- Free roller on the rim of a driven omni wheel. It lets a mower's nose slide sideways and grips grass in the driving direction.
- The wheel rolls on a circle of 88 mm radius. Two rows of eight rollers share it, half a pitch apart, and at least one row must always touch.
- Each roller's axis is tangent to the wheel, 73 mm from its centre.
- It turns with a stainless pin, 4 mm across and 55 long, whose ends run in 4.2 mm holes of the wheel.
- The faces beside it stand 46 mm apart.
- One roller may carry 150 N for a moment.
- Grit, wet clippings, no lubrication.
- 960,000 a year.

To run without bumps, the roller's outline has to be part of the wheel's own circle. Its radius is therefore 88 - 73 = 15 mm in the middle and 12.1 mm at the ends.

A length of 45 mm leaves 0.5 mm at each face. It covers about 30 of the 45 degrees between rollers, and the other row, half a pitch on, covers the gap.

Natural rubber gives the grip. It is pressed round the pin, so no separate bore or bush can fill with grit, and the pin turns in the wheel's holes. With 150 N spread along it, the pin bends with 150 x 46 / 8 = 860 N mm, or 137 MPa, which stainless steel bears.

Six grooves, 1.6 mm deep, run round the barrel. Their edges lie across the driving direction and bite there, and they let water out. At nearly a million a year the shape stays plain, and the mould parts along the axis.

CAD program (build123d, mm):

```python
"""Roller. A ribbed barrel that fills the wheel's circle."""

import math
from build123d import *

WHEEL_R = 88
ROLLER_R = 73
ROLLER_LENGTH = 45
ROLLER_PIN = (4, 55)
CUT = Mode.SUBTRACT


def outline(corners, z=0, grow=0):
    """A closed wire with rounded corners, moved outward by grow."""
    spots = [Vector(c[0], c[1], z) for c in corners]
    hand = math.copysign(1, sum(a.cross(b).Z for a, b in zip(spots, spots[1:] + spots[:1])))
    runs = []
    for k, corner in enumerate(corners):
        u, v = (spots[k] - spots[k - 1]).normalized(), (spots[(k + 1) % len(spots)] - spots[k]).normalized()
        tip = spots[k] + Vector(u.Y + v.Y, -u.X - v.X) * (hand * grow / (1 + u.dot(v)))
        if len(corner) < 3 or not corner[2]:
            runs.append([tip])
            continue
        turn = math.acos(u.dot(v))
        radius = max(corner[2] + grow * math.copysign(1, hand * u.cross(v).Z), 0.2)
        leg = radius * math.tan(turn / 2)
        runs.append([tip - u * leg, tip + (v - u).normalized() * radius * (1 / math.cos(turn / 2) - 1), tip + v * leg])
    edges = []
    for run, following in zip(runs, runs[1:] + runs[:1]):
        edges += [Edge.make_three_point_arc(*run)] if len(run) == 3 else []
        edges.append(Edge.make_line(run[-1], following[0]))
    return Wire(edges)


def sketch(corners, z=0, grow=0):
    return Face(outline(corners, z, grow))


end, grooves = ROLLER_LENGTH / 2, [6.4 * (k - 2.5) for k in range(6)]
radius = lambda z: math.sqrt(WHEEL_R**2 - z**2) - ROLLER_R
with BuildPart() as p:
    with BuildSketch(Plane.XZ):
        with BuildLine():
            ThreePointArc((radius(end), -end), (radius(0), 0), (radius(end), end))
            Polyline((radius(end), end), (ROLLER_PIN[0] / 2, end), (ROLLER_PIN[0] / 2, -end), (radius(end), -end))
        make_face()
        add([sketch([(radius(z) - 1.6, z - 0.5), (radius(z) + 1, z - 1.1), (radius(z) + 1, z + 1.1), (radius(z) - 1.6, z + 0.5)]) for z in grooves], mode=CUT)
    revolve(axis=Axis.Z)

result = p.part
```
